Lower half of a slide-in battery case for a quadcopter; 60,000 a year. Datum: centre of the case's front face at the joint with the lid; y back, z up, mm.

- Two lithium pouch cells, 30 wide, 66 long, y 10 to 76; the lower one lies from z −12.8 to −3.8.
- Contact board, 27.2 wide, upright at y 7.2 to 8.2. Its plug, 13.4 × 5 with a 15.2 wide collar at y 1.2 to 2.2, looks out of the front, its top at z 0. Plugging pushes and pulls on it.
- Lid screws, 1.4 mm: (±11.9, 3.2) and (0, 82.2).
- Hull: rails carry the case at z −13.8, sides are 16.65 from the centre.
- Two latches, z −3.2 to −0.2, hook in from the sides at y 4.2, to x ±15.45.

The pack weighs 82 g and presses with 1.9 N at full thrust. Fingers pull it out at the tail, which ends at y 87. It has to contain a failing cell's flame as well as it can.

Pouch cells have no hard skin of their own, so the tray is a closed tub in flame-retardant PC-ABS, injection moulded with 1.0 mm walls.

The flanks stand 16.4 mm from the centre. Just behind the front they step in to about 15 mm, which gives each latch a square shoulder to pull against, then ramp out again. The step is moulded as a closed wall, so nothing opens toward the cells. A 1.2 mm chamfer round the nose leads the case in.

The front wall has a notch for the plug. The plug's collar sits behind the wall and takes the pull. Ribs in the corners between board and cells back the board against the push, and keep the cells from sliding onto it. A second pair stops the cells at the rear.

Behind the cells the underside slopes up to the tail. Three small ribs on each side there give the fingers a grip. Three bosses take the lid's screws in 1.1 mm holes, 6 mm deep.

No screw holds the joint with the lid for the 79 mm between y 3.2 and 82.2. Between flat rims, flame would have a straight way out as soon as a swelling cell parted them. So the inner half of each flank's rim carries a lip, 0.45 mm thick at its root and 0.8 mm high, from y 10.25 to 75.75. It covers the joint beside the cells until the rims have parted by 0.8 mm, but doesn't hold them together. The lid's designer is asked for a rebate along the inner edge of each flank, 0.5 mm wide and 0.9 mm deep, from y 10 to 76; without it the lid doesn't close.

CAD program (CadQuery, mm):

```python
"""Battery tray. The brief's datum lies at (0, PACK_FRONT, SEAM), which is (0, -32, 43.6) here; the axes point the same way."""

import math
import cadquery as cq

WALL = 1.2
THIN = 1.0
DRAFT = 0.6
SHUT_OFF = 3
THIN_CORNER = THIN / 2
THIN_ROOT = THIN / 4
SMALL_BOSS = 3.2
SMALL_PILOT = 1.1
SEAM = 43.6
TAIL = 54.8
PACK_HALF, PACK_FRONT, PACK_BOTTOM, PACK_TOP, PACK_KNEE, PACK_NOSE = 16.4, -32, 29.8, 52.2, 44.8, 1.2
CELL_L = 66
CELL_Y = -22
CELL_STOP = 12.2
PACK_SCREWS, PACK_PILOT = [(11.9, -28.8), (-11.9, -28.8), (0, 50.2)], 6
RIM_LIP_T, RIM_LIP_H = 0.45, 0.8  # the lid's rebate is 0.5 wide and 0.9 deep
CONTACT_Y = -24.8
CONTACT_Z = 41.1
PLUG_HALF = 6.7
PLUG_H = 5
LATCH_X = 18.9
LATCH_Y = -14
LATCH_HOOK = -13.8
LATCH_TIP = -3.45
CATCH_X, CATCH_Y = LATCH_X + LATCH_TIP - 0.4, LATCH_Y + LATCH_HOOK - 0.3  # the grooves in the pack's flanks, closed toward the cells
BOARD_T = 1.0


def lean(height, draft=DRAFT):
    return abs(height) * math.tan(math.radians(draft))


def whole(half):
    """The outline that is symmetric about x = 0."""
    return [*half, *((-x, y) for x, y in reversed(half))]


def oblong(x0, x1, y0, y1):
    return [(x0, y0), (x1, y0), (x1, y1), (x0, y1)]


def inset(points, by):
    """An anticlockwise outline with its edges moved inward."""
    lines = []
    for a, b in zip(points, points[1:] + points[:1]):
        nx, ny = (a[1] - b[1]) / math.dist(a, b), (b[0] - a[0]) / math.dist(a, b)
        lines.append((nx, ny, nx * a[0] + ny * a[1] + by))
    return [((c * e - f * b) / (a * e - b * d), (a * f - c * d) / (a * e - b * d)) for (a, b, c), (d, e, f) in zip(lines[-1:] + lines, lines)]


def rib(points, root, tip, draft=DRAFT):
    """A rib or pocket with that outline at its root, drafted toward its tip."""
    a = [(x, y, root) for x, y in points]
    b = [(x, y, tip) for x, y in inset(points, lean(tip - root, draft))]
    flanks = [[a[k - 1], a[k], b[k], b[k - 1]] for k in range(len(a))]
    faces = [cq.Face.makeFromWires(cq.Wire.makePolygon([cq.Vector(*p) for p in ring], close=True)) for ring in (a, *flanks, b)]
    return cq.Workplane(obj=cq.Solid.makeSolid(cq.Shell.makeShell(faces)))


def posts(places, d, root, tip):
    """Round bosses, d across at the tip and wider at the root."""
    wide = d / 2 + lean(tip - root)
    low, high = (wide, d / 2) if tip > root else (d / 2, wide)
    cone = cq.Solid.makeCone(low, high, abs(tip - root), cq.Vector(0, 0, min(root, tip)), cq.Vector(0, 0, 1))
    return cq.Workplane("XY").pushPoints(places).eachpoint(lambda loc: cone.moved(loc), True, True)


def corners(body, inside=True):
    """A solid's sharp inside edges, or its sharp outside ones."""
    solid = body.solids().val()
    found = []
    for edge in solid.Edges():
        faces = edge.ancestors(solid, "Face").Faces()
        if len(faces) != 2:
            continue
        middle = edge.positionAt(0.5)
        a, b = (face.normalAt(middle) for face in faces)
        # a step across the edge ends in material only where the faces form a valley
        if a.cross(b).Length > 0.1 and solid.isInside(middle + (a - b).normalized() * 0.01) == inside:
            found.append(edge)
    return found


def pack_body(wall):
    """The battery case below the seam, or with wall the room inside. Its nose is chamfered all round, and its flanks step in for the latches."""
    nose, knee = PACK_FRONT + PACK_NOSE, [(CATCH_X, CATCH_Y + 2.9), (PACK_HALF, CATCH_Y + 4.7), (PACK_HALF, PACK_KNEE + 2), (13.8, TAIL)]
    lug = [(CATCH_X, PACK_FRONT)] if wall else [(PACK_HALF - PACK_NOSE, PACK_FRONT), (PACK_HALF, nose), (PACK_HALF, CATCH_Y), (CATCH_X, CATCH_Y)]
    side = [(nose - 5, PACK_BOTTOM + 5), (nose, PACK_BOTTOM), (PACK_KNEE, PACK_BOTTOM), (TAIL + 3, SEAM - 2.5), (TAIL + 3, PACK_TOP), (nose, PACK_TOP), (nose - 5, PACK_TOP - 5)]
    profile = cq.Workplane("YZ").polyline(inset(side, wall)).close().extrude(20, both=True)
    return rib(inset(whole(lug + knee), wall), SEAM, PACK_BOTTOM - 1).intersect(profile)


def pack_half():
    """The bare tray: its square long edges are rounded, and so is every corner inside."""
    body = pack_body(0)
    body = body.edges("|Y").edges("<Z").filter(lambda edge: edge.Length() > CELL_L).fillet(THIN)
    room = pack_body(THIN)
    edges = [edge for edge in corners(room, inside=False) if edge.Center().z < SEAM - 0.01]
    return body.cut(room.newObject(edges).fillet(THIN_CORNER))


def cell_stops():
    """Ribs from the floor to the seam, at both ends of the cells. The front ones also back the contact board."""
    front = oblong(CELL_STOP, PACK_HALF, CONTACT_Y + BOARD_T + 0.25, CELL_Y - 0.25)
    back = oblong(CELL_STOP, PACK_HALF, CELL_Y + CELL_L + 0.25, CELL_Y + CELL_L + 0.25 + THIN)
    grow = lean(PACK_BOTTOM - SEAM)
    stops = rib(inset(front, -grow), PACK_BOTTOM, SEAM).union(rib(inset(back, -grow), PACK_BOTTOM, SEAM))
    return stops.mirror("YZ", union=True)


def plug_seat():
    return rib(oblong(-PLUG_HALF - 0.3, PLUG_HALF + 0.3, PACK_FRONT - 1, PACK_FRONT + 1.7), SEAM, CONTACT_Z - PLUG_H / 2, SHUT_OFF)


def make_battery_tray():
    room = pack_body(THIN / 2)
    tray = pack_half().union(posts(PACK_SCREWS[2:], SMALL_BOSS, PACK_BOTTOM, SEAM).union(cell_stops()).intersect(room))
    tray = tray.newObject(corners(tray)).fillet(THIN_ROOT)

    x, y = PACK_SCREWS[0]
    webs = (
        rib(oblong(x, PACK_HALF, y - 0.7, y + 0.7), PACK_BOTTOM, SEAM)
        .union(rib(oblong(x - 0.7, x + 0.7, PACK_FRONT, y), PACK_BOTTOM, SEAM))
        .mirror("YZ", union=True)
    )
    tray = tray.union(posts(PACK_SCREWS[:2], SMALL_BOSS, PACK_BOTTOM, SEAM).union(webs).intersect(room))

    # ribs for the fingers that pull it out
    grips = posts([(15.75 - 0.67 * k, 48.5 + 2.1 * k) for k in range(3)], WALL, SEAM, SEAM - 5.5)
    tray = tray.union(grips.mirror("YZ", union=True))

    # lips that keep flame from a straight way out
    inside = PACK_HALF - THIN
    lip = rib(oblong(inside, inside + RIM_LIP_T, CELL_Y + 0.25, CELL_Y + CELL_L - 0.25), SEAM, SEAM + RIM_LIP_H, SHUT_OFF)
    tray = tray.union(lip.mirror("YZ", union=True))

    pilots = cq.Workplane("XY", origin=(0, 0, SEAM)).pushPoints(PACK_SCREWS).circle(SMALL_PILOT / 2).extrude(-PACK_PILOT)
    return tray.cut(pilots).cut(plug_seat())


result = make_battery_tray()
```
